A toy robot of up to 400 g spins on a cone under its body. This upright shaft drives the cone through a slipping clutch. Heights are above the floor, on the shaft's axis.

- Two plain plastic bearings, bore 3.1 mm, at 40.5 to 42.9 and 49.5 to 51.9 mm.
- A bevel gear, bore 1.99 mm, pressed on from above, sits at 52 to 58 mm.
- The cone runs loose on the shaft at 33.5 to 40.4 mm, bore 3.1 mm.
- The clutch's hub, bore 1.99 mm, pressed on from below, sits at 15 to 24 mm.
- A disc under the cone guides the lower end in a 2.1 mm hole, 13.2 to 14.5 mm.
- Torque: 25 mN m, where the clutch slips; 93 rpm.
- When the robot leans, it tips about a ring of 16 mm radius.
- Assemblers must not have to measure press depths.
- 200,000 a year.

The rule on press depths settles the shape. The shaft is 3 mm across from 24 to 52 mm and 2 mm at both ends, so gear and clutch are each pushed on until they meet a shoulder. A plain rod would need a gauge at each press.

Steel is needed for the lean: 4 N at 16 mm is 64 N mm, which gives 24 MPa in the 3 mm part. Disc and cone pass it on about 20 mm apart, so the lower shoulder sees 64 / 20 x 10 = 32 N mm, or 41 MPa in the 2 mm end. Torque adds little; 25 mN m in a 2 mm end is 16 MPa in shear.

Cold heading from wire forms the steps without chips, which suits a shaft made by the hundred thousand. The pressed lengths are knurled afterwards, because plastic on smooth steel would creep and slip. The lowest part stays smooth and turns in the disc. Nickel plating keeps rust away.

The shaft is 44.8 mm long and ends level with the lower end of the disc's guide hole. Both ends have a 0.2 mm chamfer to find their bores.

The model, in CadQuery:

```python
"""Cone shaft, upright. Its lower end is at z = 0, which is 13.2 mm in the brief's heights."""

import cadquery as cq

PAD_Z = 10.5
PAD_SUNK = 2.7
CLUTCH_Z = 15
CLUTCH_HUB = 9
MODULE = 0.5
PINION_TEETH = 12
WHEEL_TEETH = 36
SHAFT_D = 2
SPINDLE_D = 3
CENTRES = MODULE * (PINION_TEETH + WHEEL_TEETH) / 2
MOTOR_Z = 134
CRANK_Z = MOTOR_Z - 5 * CENTRES
IDLER_Z = CRANK_Z - CENTRES
CONE_GEAR_Z = IDLER_Z - 10
CONE_GEAR_H = 6


def turned(*profile):
    """A profile of corners (r, z), revolved about z."""
    return cq.Workplane("XZ").polyline(profile).close().revolve(360, (0, 0), (0, 1))


CONE_SHAFT_Z = PAD_Z + PAD_SUNK
SHAFT_POINT = 0.2
CONE_STEPS = [(SHAFT_D, CLUTCH_Z + CLUTCH_HUB - CONE_SHAFT_Z), (SPINDLE_D, CONE_GEAR_Z - CLUTCH_Z - CLUTCH_HUB), (SHAFT_D, CONE_GEAR_H)]


def shaft_profile(steps):
    """Corners (r, z), with both ends pointed."""
    corners, z = [], 0
    for d, long in steps:
        corners += [(d / 2, z), (d / 2, z + long)]
        z += long
    first, last = corners[0][0], corners[-1][0]
    return [(0, 0), (first - SHAFT_POINT, 0), (first, SHAFT_POINT), *corners[1:-1], (last, z - SHAFT_POINT), (last - SHAFT_POINT, z), (0, z)]


def shaft(*steps):
    """Headed from wire. The knurls on which plastic is pressed are rolled, and not drawn."""
    return turned(*shaft_profile(steps))


result = shaft(*CONE_STEPS)
```
